- Purpose: join the top of a fixed mast rail to a cross bar, and hold the fixed end of a lift chain.
- Datum: x = 0 at the rail's rear face, positive rearward; y from the mast's centreline toward this rail; z from the ground.
- Rail: 190 mm deep channel, outer face at y = 395, top at z = 2,200.
- Cross bar: x = 120 to 180, z = 2,145 to 2,215; it ends at y = 250.
- Chain anchor: M20 shank, upright at x = 50, y = 200, with nut seats at z = 1,845 and 1,905.
- Keep clear of a lift cylinder at x = 47, y = 355: 80 mm diameter, with a 92 mm collar from z = 2,020 to 2,080, a 90 mm gland on the collar up to z = 2,090, and a 50 mm rod that rises above them.
- Chain pull: up to 28 kN, upward.
- 120 a year.

The cylinder stands between the rail and both things that the part must reach. The metal has to curve round behind it at two heights, with a post between. In plate that means many short pieces and seams, so I cast it in steel. Sand moulds suit 120 a year, and cast steel can be welded to rail and bar.

- The upper arm swings from the rail to the bar's end and grows to the bar's 70 mm height.
- The lower arm starts 17 mm thick on the rail's outer face and thickens to 68 mm on its way round the cylinder.
- It ends in a 68 mm round horn, 60 mm high, with a drilled 22 mm hole for the M20 shank.
- A 12 mm pad lies flat on the rail's outer face for welding.

Near the horn the arm is 58 x 50 mm. There, 28 kN x 59 mm gives about 80 MPa. Further out, the post shares the pull with the upper arm.

CAD program (build123d, mm):

```python
"""Near top tie, mirrored from the far one. x = 0 lies 150 behind the rail's rear face, and y is negative toward this rail."""

import functools
import math
from itertools import accumulate
from build123d import *

Z = Vector(0, 0, 1)
ON_BASE = (Align.CENTER, Align.CENTER, Align.MIN)
CLEAR = {3: 3.4, 4: 4.5, 5: 5.5, 6: 6.6, 8: 9, 10: 11, 12: 13.5, 16: 17.5, 20: 22}  # ISO 273 medium
RAIL_DEEP = 190
OUTER_X = -245
OUTER_Y = 395
OUTER_REAR = OUTER_X + RAIL_DEEP / 2
TOP_BAR_HALF = 250
UPPER_ARM = [(-314, 401, 0, 28, 2140, 2164), (-250, 404, 5, 38, 2140, 2184), (-182, 410, 9, 52, 2142, 2212), (-112, 424, 0, 42, 2145, 2215), (-52, 418, -25, 52, 2145, 2215), (-12, 380, -65, 64, 2145, 2215), (0, 318, -90, 59, 2145, 2215), (0, TOP_BAR_HALF, -90, 59, 2145, 2215)]
LOWER_ARM = [(-268, 401, 0, 22, 1716, 1762), (-190, 409, 7, 38, 1744, 1808), (-112, 422, 0, 38, 1782, 1852), (-48, 413, -30, 52, 1806, 1898), (-9, 366, -80, 66, 1814, 1914), (-18, 296, -112, 68, 1836, 1908), (-58, 242, -132, 58, 1850, 1900), (-98, 202, -135, 50, 1852, 1898)]
POST = [(1865, -38, 19, 300, 398), (1920, -42, 20, 296, 398), (1975, -36, 21, 306, 382), (2040, -34, 22, 308, 378), (2105, -34, 22, 305, 380), (2175, -27, 21, 292, 390)]
PAD = [(-306, 2151), (-304, 2030, 30), (-215, 2030, 80), (-156, 2105, 40), (-156, 2166)]
HORN_D, HORN_Z = 68, (1845, 1905)
CHAIN_Y = 200
CHAIN_R = 85
SHEAVE_X = -185


def outline(plane, *corners):
    """A closed outline on the plane; a corner is (u, v), or (u, v, radius) if it is rounded."""
    with BuildSketch(plane) as sketch:
        Polygon(*[corner[:2] for corner in corners], align=None)
        for corner in corners:
            if len(corner) > 2:
                fillet(sketch.vertices().sort_by_distance((*corner[:2], 0))[0], corner[2])
    return sketch.sketch


def at(spot, way=Z, across=None):
    """A place whose z axis points along way."""
    return Plane(tuple(spot), x_dir=across, z_dir=way).location


def block(x, y, z, mode=Mode.ADD):
    """A box between two values on each axis."""
    with Locations((sum(x) / 2, sum(y) / 2, sum(z) / 2)):
        Box(abs(x[1] - x[0]), abs(y[1] - y[0]), abs(z[1] - z[0]), mode=mode)


def bosses(d, spots, way, length, mode=Mode.ADD):
    """Round bars that start at the spots and run along way."""
    with Locations(*[at(spot, way) for spot in spots]):
        Cylinder(d / 2, length, align=ON_BASE, mode=mode)


def holes(d, spots, way, depth):
    bosses(d, spots, way, depth, Mode.SUBTRACT)


def cast_section(plane, u0, u1, v0, v1):
    """A full oval, nearly square, between those sides."""
    full = lambda t: math.copysign(abs(t) ** 0.36, t)
    turns = [math.radians(q + a) for q in range(0, 360, 90) for a in (0, 2.5, 15, 45, 75, 87.5)]
    unit = [Vector(full(round(math.cos(t), 9)), full(round(math.sin(t), 9))) for t in turns]
    steps = [0, *accumulate((b - a).length for a, b in zip(unit, unit[1:] + unit[:1]))]
    spots = [((u0 + u1 + (u1 - u0) * p.X) / 2, (v0 + v1 + (v1 - v0) * p.Y) / 2) for p in unit]
    return plane * Face(Wire([Edge.make_spline(spots, periodic=True, parameters=steps)]))


def closer(rows):
    """The rows with three more between each two, on a smooth curve, so that a loft through them doesn't swing."""
    for _ in range(2):
        padded = [[2 * a - b for a, b in zip(*rows[:2])], *rows, [2 * b - a for a, b in zip(*rows[-2:])]]
        middles = [[(9 * (b + c) - a - d) / 16 for a, b, c, d in zip(*padded[k:k + 4])] for k in range(len(rows) - 1)]
        rows = [row for pair in zip(rows, middles) for row in pair] + rows[-1:]
    return rows


def arm_section(x, y, heading, wide, foot, top):
    way = Vector(math.cos(math.radians(heading)), math.sin(math.radians(heading)))
    return cast_section(Plane((x, y, 0), x_dir=Z.cross(way), z_dir=way), -wide / 2, wide / 2, foot, top)


@functools.cache
def top_tie_blank():
    """The far casting before it is drilled."""
    with BuildPart() as casting:
        extrude(outline(Plane.XZ.offset(-OUTER_Y), *PAD), -12)
        fillet(casting.edges().group_by(Axis.Y)[-1].sort_by(Axis.Z)[:-1], 7)
        loft([arm_section(*row) for row in closer(UPPER_ARM)])
        loft([cast_section(Plane.XY.offset(z), *sides) for z, *sides in closer(POST)])
        loft([arm_section(*row) for row in closer(LOWER_ARM)])
        bosses(HORN_D, [(SHEAVE_X + CHAIN_R, CHAIN_Y, HORN_Z[0])], Z, HORN_Z[1] - HORN_Z[0])  # the chain's anchor sits in this horn
        block((-400, OUTER_REAR + 1), (300, OUTER_Y), (1600, 2300), Mode.SUBTRACT)  # the faces that are welded to the rail
    return casting.part


def make_far_top_tie():
    with BuildPart() as casting:
        add(top_tie_blank())
        holes(CLEAR[20], [(SHEAVE_X + CHAIN_R, CHAIN_Y, HORN_Z[0])], Z, HORN_Z[1] - HORN_Z[0])
    return casting.part


with BuildPart() as casting:
    add(mirror(make_far_top_tie(), Plane.XZ, mode=Mode.PRIVATE))

result = casting.part
```
